- Carries drive between a bevel gear and a belt pulley in a robot's wrist, round a second shaft that turns separately.
- Datum: the bevel gears' apex; distances run along the axis.
- Gear: bore 40 mm, from 31 to 56 mm. Pulley: bore 40 mm, from 124 to 155 mm. Both have 5 mm keyways.
- Outer bearings: 40 × 68 × 15, at 56 to 71 and 109 to 124 mm. Between them a lip seal for a 45 mm shaft runs at 97 to 107 mm.
- Inside: a ball bearing 30 mm outside at 36.5 to 43.5 mm, a 28 mm seal at 45 to 51 mm, and a needle bearing 30 mm outside at 141 to 155 mm. The inner shaft is 20.6 mm thick.
- The next pulley's rim starts at 161 mm.
- 28 Nm peak, 3,000 rpm; oil at the gear end, dry at the pulley.
- 1,600 a year.

Bearings inside and out leave little wall, so the keys decide the design. Over the inner bearings the wall is 5 mm. The 5 × 5 keys are sunk only 3 mm, which leaves 2 mm of steel at the thinnest place. The gear's 16 mm key carries 28 / 0.020 = 1,400 N on 11 × 2 mm, or 64 MPa.

The 45 mm section between the outer bearings does two jobs: its ends are their shoulders, and the lip seal runs on it. It is hardened there and ground together with the 40 mm seats, so everything runs true. 42CrMo4 takes that hardening.

The shaft starts as drawn tube. Its 25.4 mm bore stays as drawn in the middle and clears the inner shaft by 2.4 mm. Both ends are bored for the bearings. One circlip groove inside holds the ball bearing and one outside, at 155 mm, holds the pulley. The shaft ends at 159.5 mm.

The model, in CadQuery:

```python
"""Hollow shaft."""

import cadquery as cq

TIGHT = 0.02  # onto a pressed seat
SNUG, SLIP = 0.012, 0.01  # onto a bearing's shaft (k5), onto its bore (H6)
KEY_W = 5
KEY_SUNK = 3
KEY_L, LONG_KEY_L = 16, 25  # under the gear; in the pulley
SHAFT_CLIPS = {17: (16.2, 1, 1.1, 2.3), 40: (37.5, 1.75, 1.85, 4.4), 50: (47, 2, 2.15, 5.1)}  # DIN 471: groove, thickness, groove's width, ring's width
BORE_CLIPS = {30: (31.4, 1.2, 1.3, 3), 68: (71, 2.5, 2.65, 6.1), 90: (93.5, 3, 3.15, 7.6)}  # DIN 472
GEAR_S = 33
BEARING_S = (56, 109)
PULLEY_S = (131, 161)
SHAFT_END = 155
INNER_S = 36.5
INNER_SEAL_S = 51
NEEDLE_W = 14


def tube(outer, inner, z0, z1):
    return cq.Workplane("XY", origin=(0, 0, z0)).circle(outer / 2).circle(inner / 2).extrude(z1 - z0)


def keyway(d, s, width=KEY_W, length=KEY_L, sunk=KEY_SUNK):
    """Where a parallel key lies in a shaft along z: on +x, centred at s."""
    w = width - TIGHT  # P9
    floor = cq.Plane(origin=(d / 2 - sunk, 0, s), xDir=(0, 0, 1), normal=(1, 0, 0))
    return cq.Workplane(floor).slot2D(length - width + 0.1 + w, w).extrude(sunk + 1)


SEAT_40 = 40 + SNUG
BIG_KEY_S = GEAR_S + 14
PULLEY_KEY_S = PULLEY_S[0] + 9
HOLLOW_LAND = (45, BEARING_S[0] + 15, BEARING_S[1])
CHAMFER = 0.3

top = SHAFT_END + 4.5
needle_s = SHAFT_END - NEEDLE_W
seat_r, land_r = SEAT_40 / 2, HOLLOW_LAND[0] / 2
gear_bore_r, seal_r, bore_r, needle_r = (30 + SLIP) / 2, 28 / 2, 25.4 / 2, (30 - TIGHT) / 2
c = CHAMFER

# Outside, the land of the lip seal lies between the bearings.
profile = [
    (gear_bore_r + c, GEAR_S),
    (seat_r - c, GEAR_S),
    (seat_r, GEAR_S + c),
    (seat_r, HOLLOW_LAND[1]),
    (land_r - c, HOLLOW_LAND[1]),
    (land_r, HOLLOW_LAND[1] + c),
    (land_r, HOLLOW_LAND[2] - c),
    (land_r - c, HOLLOW_LAND[2]),
    (seat_r, HOLLOW_LAND[2]),
    (seat_r, top - c),
    (seat_r - c, top),
    (needle_r + c, top),
    (needle_r, top - c),
    (needle_r, needle_s),
    (bore_r + c, needle_s),
    (bore_r, needle_s - c),
    (bore_r, INNER_SEAL_S + c),
    (bore_r + c, INNER_SEAL_S),
    (seal_r, INNER_SEAL_S),
    (seal_r, INNER_S + 7 + c),
    (seal_r + c, INNER_S + 7),
    (gear_bore_r, INNER_S + 7),
    (gear_bore_r, GEAR_S + c),
]

HOLLOW_GROOVE = tube(41, SHAFT_CLIPS[40][0], SHAFT_END, SHAFT_END + SHAFT_CLIPS[40][2])
INNER_GROOVE = tube(BORE_CLIPS[30][0], 29, INNER_S - BORE_CLIPS[30][2], INNER_S)

result = (
    cq.Workplane("XZ")
    .polyline(profile)
    .close()
    .revolve(360, (0, 0, 0), (0, 1, 0))
    .cut(HOLLOW_GROOVE)
    .cut(INNER_GROOVE)
    .cut(keyway(40, BIG_KEY_S))
    .cut(keyway(40, PULLEY_KEY_S, length=LONG_KEY_L))
)
```
